How far a clamp's arm opens is set by a small spacer at the bottom of a well, 13 mm in diameter and 35 mm deep, in a steel block. Measured from the well's floor, the slider's rod must be stopped at 10.47 mm for an opening of 120°; the rod ends in a flat face 10 mm across and arrives with about 1.7 kN. An M6 screw, 12 mm long, comes up through the 5 mm floor on the axis, the spacer has to be kept from turning while that screw is tightened from the far side, and 3,000 are needed a year.

Only the length matters to the arm, so everything else can be simple. I turn the stop from C45, 12 mm in diameter and 10.47 mm long, and blacken it. The diameter leaves 0.5 mm round it in the well.

It is tapped M6 right through. The screw passes the 5 mm floor and has 7 mm left for the stop's thread.

At the bottom of the well no spanner reaches the stop. A slot 2.5 mm wide and 2 mm deep across its top takes a screwdriver, which holds it while the screw is tightened from behind. Slot, thread and the chamfer at the thread's mouth leave about 36 mm² under the rod's face, so 1.7 kN makes 47 MPa, which is little for C45. Another opening angle needs another length, and another place for the open sensor.

CAD program (CadQuery, mm):

```python
"""Open stop. z = 0 is at half its length: its lower end stands on the well's floor, and the slotted end, +z, meets the rod."""

import math
import cadquery as cq

LEAD_IN = 0.5
BASE_X = -126.5
CRANK = 30
LINK = 30
SLIDE_Y = -30
FULL_OPENING = 120
FORK_TAIL = -76.5
CHANNEL_DEEP = 1.2
GUIDE_SIZE = (21.7, 34.6, 6)
ROD_L = 25
BLOCK = (40, 92, 45)
BLOCK_X = BASE_X - BLOCK[0]
BLOCK_THREAD_D = 6
WELL_FLOOR = 5
OPEN_STOP_D = 12
OPEN_STOP_SLOT = (2.5, 2)  # width and depth: a screwdriver holds the stop while its screw is tightened


def polar(length, angle):
    return length * math.cos(math.radians(angle)), length * math.sin(math.radians(angle))


def slide_at(opening):
    """Where the roller pin stands when the arm is open by this angle."""
    x, y = polar(CRANK, -opening)
    return x - math.sqrt(LINK ** 2 - (y - SLIDE_Y) ** 2)


SLIDE_OPEN = slide_at(FULL_OPENING)
CHANNEL_X = FORK_TAIL + CHANNEL_DEEP
ROD_X = CHANNEL_X - GUIDE_SIZE[2]
OPEN_STOP_L = round(SLIDE_OPEN + ROD_X - ROD_L - BLOCK_X - WELL_FLOOR, 2)  # its length sets the opening angle


result = (
    cq.Workplane("XY")
    .circle(OPEN_STOP_D / 2)
    .extrude(OPEN_STOP_L / 2, both=True)
    .edges("%CIRCLE")
    .chamfer(LEAD_IN)
    .faces(">Z")
    .workplane(origin=(0, 0, 0))
    .hole(BLOCK_THREAD_D)
    .edges("%CIRCLE")
    .edges(cq.selectors.RadiusNthSelector(0))
    .chamfer(0.3)
    .faces(">Z")
    .workplane(origin=(0, 0, 0))
    .rect(2 * OPEN_STOP_D, OPEN_STOP_SLOT[0])
    .cutBlind(-OPEN_STOP_SLOT[1])
)
```
